- Purpose: takes one pin of a face spanner, so that the pin does not bruise the aluminium fan of a collet nut.
- Hole in the fan: 6 H7 (6.000 to 6.012 mm), blind, 9.5 mm deep from the fan's rear face, with a 0.15 mm countersink. The bush ends flush with that face.
- Spanner pin: 4 mm, entering from the rear face.
- Load: 2,320 N sideways at worst, possibly all near the mouth. The aluminium yields at 240 MPa.
- A 3 mm drill must pass through to the hole's floor when the nut is balanced.
- It runs at 24,000 rpm, 28.75 mm from the axis, in wood dust.
- Seven per nut, 10,500 a year.

At 10,500 a year the bush should be a plain turned sleeve that can be ground centreless, so it has no collar. It is 42CrMo4, hardened against the pin and blackened.

The outside is 6.02 ±0.003 mm, which is 0.005 to 0.023 mm tight in the H7 hole. A 20° lead, 0.8 mm long, starts it straight.

Length decides the pressure on the aluminium. With 8 mm overall, about 7.05 mm bears: 2,320 / (6.02 × 7.05) = 55 MPa on average. A pin bearing just inside the mouth nearly quadruples that, to about 210 MPa, still below 240.

The 4.2 mm bore gives the pin 0.2 mm of play, passes the balancing drill and leaves a 0.91 mm wall. A 0.3 mm chamfer guides the pin in.

The part in CadQuery (millimetres):

```python
"""Wrench bush: z = 0 is the inner end, with the lead; z = BUSH_L is the mouth, flush with the fan's rear face."""

import math
import cadquery as cq

EDGE = 0.3
LEAD_L, LEAD_ANGLE = 0.8, 20  # lead-in on the outside, for pressing
BUSH_HOLE_D, BUSH_BORE_D = 6, 4.2
BUSH_L = 8
BUSH_FIT = 0.02


def tan(degrees):
    return math.tan(math.radians(degrees))


BUSH_D = BUSH_HOLE_D + BUSH_FIT
LEAD = LEAD_L * tan(LEAD_ANGLE)

bush = (
    cq.Workplane("XZ")
    .polyline([
        (BUSH_BORE_D / 2, 0),
        (BUSH_D / 2 - LEAD, 0),
        (BUSH_D / 2, LEAD_L),
        (BUSH_D / 2, BUSH_L),
        (BUSH_BORE_D / 2 + EDGE, BUSH_L),
        (BUSH_BORE_D / 2, BUSH_L - EDGE),
    ])
    .close()
    .revolve(360, (0, 0, 0), (0, 1, 0))
)

result = bush
```
